- Hinge for the twin blades of a 600 A switch pole, and upper terminal of its fuse.
- Datum: the blades' pivot axis; depths run backward.
- Blades: inner faces 6 apart, each pressed on with 370 N. They turn 26 degrees toward the door on a bush of 9.9 diameter.
- A 25 mm square crossbar moves with the blades. With the switch closed its centre is 28 in front of the pivot and 38 above.
- Fuse blade, 51 wide, lies on a plane at depth 40. Its M12 bolt is 37.5 left and 38 below.
- Insulating base at depth 46, with kerbs from 62.3 to 13.7 left and one 25.3 above. Two M6 screws come from behind, 25 and 50 left, 10 above.
- About 2 A/mm² at 600 A; copper up to about 140 °C.
- 1,800 a year, three a switch.

Current should pass from blades to fuse without a bolted joint between, so hinge and fuse pad are one piece of 6 mm copper with one bend.

- **Section:** the leg between the blades is 50 mm high, 300 mm². The pad below it is 48 mm wide, so 600 / (48 x 6) = 2.1 A/mm² there.
- **Corners:** the leg's front corners have an 18 mm radius. A square upper corner would stand 32 mm from the pivot, in the path of the crossbar, whose inner corner swings at 29.8 mm. Rounded, it stays within about 25 mm.
- **Holes:** 10.2 mm for the pivot bush, 13 mm for the fuse bolt. Two M6 threads take the screws from behind, which leaves the fuse's seat free of heads.
- **Bend:** inside radius 7.5 mm, a little over the thickness, so the copper doesn't crack.
- **Finish:** silver, because the blades slide on it and it runs hot.

CAD program (OpenSCAD, mm):

```openscad
// Post.

$fn = 96;

BAR_T = 6;
BAR_H = 50;
BAR_R = 7.5;
PAD_Y = 40;
BASE_Y = 46;
BUSH_HOLE = 10.2;
FUSE_X = -37.5;
FUSE_Z = -114;
FUSE_BOLTS = 152;
UPPER_BOLT_Z = FUSE_Z + FUSE_BOLTS / 2;
POST_X = [-62, -14];
POST_SCREWS = [[-25, 10], [-50, 10]];
END_Y = -20;
END_R = 18;
eps = 0.1;

function arc(c, r, from, to, steps = 24) =
    [for (i = [0 : steps])
        let (a = from + (to - from) * i / steps)
        c + r * [cos(a), sin(a)]];

// Section of the bent bar, seen from above; it runs past the rounded end.
module strip() {
    c = [-BAR_T / 2 - BAR_R, PAD_Y - BAR_R];
    polygon(concat(
        [[POST_X[0], BASE_Y]],
        arc(c, BAR_R + BAR_T, 90, 0),
        [[BAR_T / 2, END_Y - eps], [-BAR_T / 2, END_Y - eps]],
        arc(c, BAR_R, 0, 90),
        [[POST_X[0], PAD_Y]]
    ));
}

// Side view of the bar, y across and z up, with its free end rounded.
module side() {
    hull() {
        for (s = [-1, 1])
            translate([END_Y + END_R, s * (BAR_H / 2 - END_R)])
                circle(END_R);
        translate([0, -BAR_H / 2])
            square([BASE_Y + eps, BAR_H]);
    }
}

module bar() {
    intersection() {
        linear_extrude(BAR_H + 2 * eps, center = true)
            strip();
        translate([POST_X[0] - eps, 0, 0])
            rotate([90, 0, 90])
                linear_extrude(BAR_T / 2 - POST_X[0] + 2 * eps)
                    side();
    }
}

// Hole through the upright plate at [x, z].
module pierce(p, d, reach = 7) {
    translate([p[0], PAD_Y + BAR_T / 2, p[1]])
        rotate([90, 0, 0])
            cylinder(d = d, h = 2 * reach, center = true);
}

module post() {
    difference() {
        union() {
            bar();
            translate([POST_X[0], PAD_Y, UPPER_BOLT_Z - 22])
                cube([POST_X[1] - POST_X[0], BAR_T, 22 - UPPER_BOLT_Z]);
        }
        rotate([0, 90, 0])
            cylinder(d = BUSH_HOLE, h = 14, center = true);
        pierce([FUSE_X, UPPER_BOLT_Z], 13);
        for (p = POST_SCREWS)
            pierce(p, 6);
    }
}

post();
```
